Needed: the tall rear window of a chamber where a pressurised bottle may burst. No rail crosses it, so it is the tallest of the tower's wall windows.

- Opening: 250 mm wide, 838 mm high, between two posts and two rails.
- Slot all round: 8.2 mm at the mouth between lips 2.1 mm thick, 16.5 mm wide inside the posts, 9 mm deep. Rubber channel takes about 2 mm on each side of the window.
- Steel cross pins, 3 mm across and 14 mm long, can travel down inside the posts' slots with the window. The rubber grips them.
- Connectors occupy 22 mm of the slots each way from the two lower corners.
- Burst: 26 kPa for a moment; the window must stay in its posts.
- Clear, wet service; 100 a year.

A burst loads this window with 0.026 × 250 × 838 = 5.4 kN. Polycarbonate will bow without shattering, but a bowing sheet pulls its long edges out of the slots. Its 8 mm lap alone is a doubtful hold over this height.

So each long edge has 13 holes for the cross pins, 50 mm apart. A 14 mm pin can't pass the 8.2 mm mouth. The holes' centres lie 3.8 mm inside the slot, which puts a 3 mm pin 0.2 mm behind the 2.1 mm lip, and 2.6 mm of sheet remains outside each hole. At 3.1 mm the holes leave the pins loose, since the rubber keeps them in place. The pull on each pin depends on how far the sheet bows, so a burst test must confirm the pitch.

The sheet is 4 mm thick, 266 x 854 mm, routed in one set-up. The lower corners lose their lap for 26 mm to clear the connectors.

CAD program (FreeCAD, mm):

```python
"""Back pane."""

import FreeCAD as App
import Part
from FreeCAD import Vector

PROFILE = 30
SPAN = 250
INNER = SPAN / 2
DECK_Z = 325
UPPER_Z = 1193
PANE_T = 4
WALL_LAP = 8
PANE_NOTCH = 26
NOTCH_R = 3
BACK_H = UPPER_Z - DECK_Z - PROFILE
PANE_PIN_DEEP = 3.8
PANE_PIN_PITCH = 50
PANE_PIN_COUNT = 13
PANE_PIN_HOLE = 3.1
PANE_PINS = [(s * (INNER + PANE_PIN_DEEP), (k - (PANE_PIN_COUNT - 1) / 2) * PANE_PIN_PITCH) for s in (-1, 1) for k in range(PANE_PIN_COUNT)]


def pane_plan(height):
    """For an opening of that height; the lower corners are notched for the connectors."""
    right = [
        (INNER - PANE_NOTCH, -height / 2 - WALL_LAP),
        (INNER - PANE_NOTCH, -height / 2),
        (INNER, -height / 2),
        (INNER, PANE_NOTCH - height / 2),
        (INNER + WALL_LAP, PANE_NOTCH - height / 2),
        (INNER + WALL_LAP, height / 2 + WALL_LAP),
    ]
    left = [(-x, y) for x, y in reversed(right)]
    points = [Vector(x, y, 0) for x, y in right + left]
    return Part.Face(Part.makePolygon(points + points[:1]))


height = BACK_H
thickness = PANE_T
holes = PANE_PINS
d = PANE_PIN_HOLE

plan = pane_plan(height)
plan.translate(Vector(0, 0, -thickness / 2))
pane = plan.extrude(Vector(0, 0, thickness))

roots = [Vector(s * x, y, 0) for s in (-1, 1) for x, y in ((INNER - PANE_NOTCH, -height / 2), (INNER, PANE_NOTCH - height / 2))]
pane = pane.makeFillet(NOTCH_R, [e for e in pane.Edges if any(e.CenterOfMass.distanceToPoint(root) < 0.01 for root in roots)])

pane = pane.cut([Part.makeCylinder(d / 2, thickness + 2, Vector(x, y, -thickness / 2 - 1)) for x, y in holes])

result = pane
Part.show(result)
```
